A bread slicer's gauge board swings on an upright crank shaft, and this bracket joins the two. The board's weight rests on the end of a second crank's shaft. Datum: the bracket's centre on the oak board's face, y along the shaft, z out of the board.

The shaft is 7 mm bright bar to h9, its axis at x = 0, z = 8.5. It is free for the bracket from y = −90 to +87, and turns 40° in it when the thickness is changed. Its cranks are pressed on after the bracket. Play matters, because it shows up as uneven slices. The shaft must also keep the board from twisting, so support it over a good length.

Countersunk 4 mm wood screws with 8 mm heads enter the board at x = ±13, y = ±68.5. The oak swells and shrinks along y. The board ends at x = 55. On the other side a bevel begins at x = −25 near y = 76, and the bracket must stay off it.

The worst load on the shaft is about 75 N, square to it. Crumbs and damp wiping are normal. We build 1,000 slicers a year with one bracket each.

Two bearings far apart resist twist better than one long one in the middle, and they need less reaming. I put them at the screws, 137 mm apart, each about 15 mm long.

The piece is grey iron, sand cast on a flat parting face. A 4 mm plate bows out to x = 46 and joins the two ends, leaving the shaft open between them. At each end a rounded saddle rises over the shaft, with 4° of draft on its flanks and a fillet at its foot.

Both bores are reamed in line, in a jig, to 7.03 mm. With h9 bar that leaves 0.03 to about 0.07 mm of play. The iron goes all round the bore, 3 mm thick at the crown, so the shaft never rubs on oak. Iron on steel needs no bush for a 40° swing at 75 N.

The lower two screws fit round holes. The upper two sit in slots 2.5 mm longer than their width along y, so the board can swell.

CAD program (CadQuery, mm):

```python
"""Shaft bracket."""

from math import cos, radians, sin, tan
import cadquery as cq

SHAFT_BORE = 7.03  # the bright bar runs as drawn, to h9
SHAFT_Z = 8.5
DRAFT, PLATE_T, SADDLE_R, SADDLE_DRAFT, ROOT_R, EDGE_R = 2, 4, 6.5, 4, 1.5, 1
SCREW_D = 4
SCREW_HOLE = 4.5
SLIDE = 2.5  # slots under the upper screws' heads let the oak move across its grain
EAR_X, EAR_Y, EAR_W, EAR_TIP = 13, 68.5, 15.5, -20.5
BRACKET_IN, BRACKET_CORNER, BRACKET_OUT, BRACKET_RADII = 14, 38, 46, (7, 4, 20)  # radii at ears, crooks and corners
BRACKET_HOLES = [(x, y) for y in (-EAR_Y, EAR_Y) for x in (-EAR_X, EAR_X)]
BRACKET_ROUND, BRACKET_SLOTS = BRACKET_HOLES[:2], BRACKET_HOLES[2:]


def screw_slot(head, hole):
    """What a countersunk slot takes away: it lies along X, under Z = 0."""
    sink = cq.Workplane("XY").slot2D(SLIDE + head, head).extrude((hole - head) / 2, taper=45)
    return sink.union(cq.Workplane("XY").slot2D(SLIDE + hole, hole).extrude(-head))


def bracket_casting():
    outer, inner = EAR_Y + EAR_W / 2, EAR_Y - EAR_W / 2
    outline = (
        cq.Sketch()
        .arc((BRACKET_CORNER, -outer), (BRACKET_OUT, 0.0), (BRACKET_CORNER, outer))
        .segment((EAR_TIP, outer))
        .segment((EAR_TIP, inner))
        .segment((BRACKET_IN, inner))
        .segment((BRACKET_IN, -inner))
        .segment((EAR_TIP, -inner))
        .segment((EAR_TIP, -outer))
        .close()
        .assemble()
    )
    for x, radius in zip((EAR_TIP, BRACKET_IN, BRACKET_CORNER), BRACKET_RADII):
        corners = cq.selectors.BoxSelector((x - 0.01, -2 * outer, -1), (x + 0.01, 2 * outer, 1))
        outline = outline.vertices(corners).fillet(radius).reset()
    body = cq.Workplane("XY").placeSketch(outline).extrude(2 * SHAFT_Z, taper=DRAFT)

    # plate and saddles, seen along the shaft
    crown_x = SADDLE_R * cos(radians(SADDLE_DRAFT))
    crown_z = SHAFT_Z + SADDLE_R * sin(radians(SADDLE_DRAFT))
    foot_x = crown_x + (crown_z - PLATE_T) * tan(radians(SADDLE_DRAFT))
    side = (
        cq.Workplane("XZ")
        .moveTo(-1.5 * BRACKET_OUT, 0)
        .lineTo(1.5 * BRACKET_OUT, 0)
        .lineTo(1.5 * BRACKET_OUT, PLATE_T)
        .lineTo(foot_x, PLATE_T)
        .lineTo(crown_x, crown_z)
        .threePointArc((0, SHAFT_Z + SADDLE_R), (-crown_x, crown_z))
        .lineTo(-foot_x, PLATE_T)
        .lineTo(-1.5 * BRACKET_OUT, PLATE_T)
        .close()
        .extrude(2 * outer, both=True)
        .edges(cq.selectors.BoxSelector((-EAR_X, -1, PLATE_T - 0.01), (EAR_X, 1, PLATE_T + 0.01)))
        .fillet(ROOT_R)
    )
    return (
        body.intersect(side)
        .faces()
        .filter(lambda f: 0 < f.normalAt().z < 0.05)
        .edges()
        .filter(lambda e: e.BoundingBox().zmin > 1)
        .fillet(EDGE_R)
    )


# iron all round the shaft
bore = cq.Workplane("XZ", origin=(0, 0, SHAFT_Z)).circle(SHAFT_BORE / 2).extrude(2 * EAR_Y, both=True)

bracket = (
    bracket_casting()
    .cut(bore)
    .copyWorkplane(cq.Workplane("XY", origin=(0, 0, PLATE_T)))
    .pushPoints(BRACKET_ROUND)
    .cskHole(SCREW_HOLE, 2 * SCREW_D, 90)
)
slot = screw_slot(2 * SCREW_D, SCREW_HOLE).rotate((0, 0, 0), (0, 0, 1), 90)
for x, y in BRACKET_SLOTS:
    bracket = bracket.cut(slot.translate((x, y, PLATE_T)))

result = bracket
```
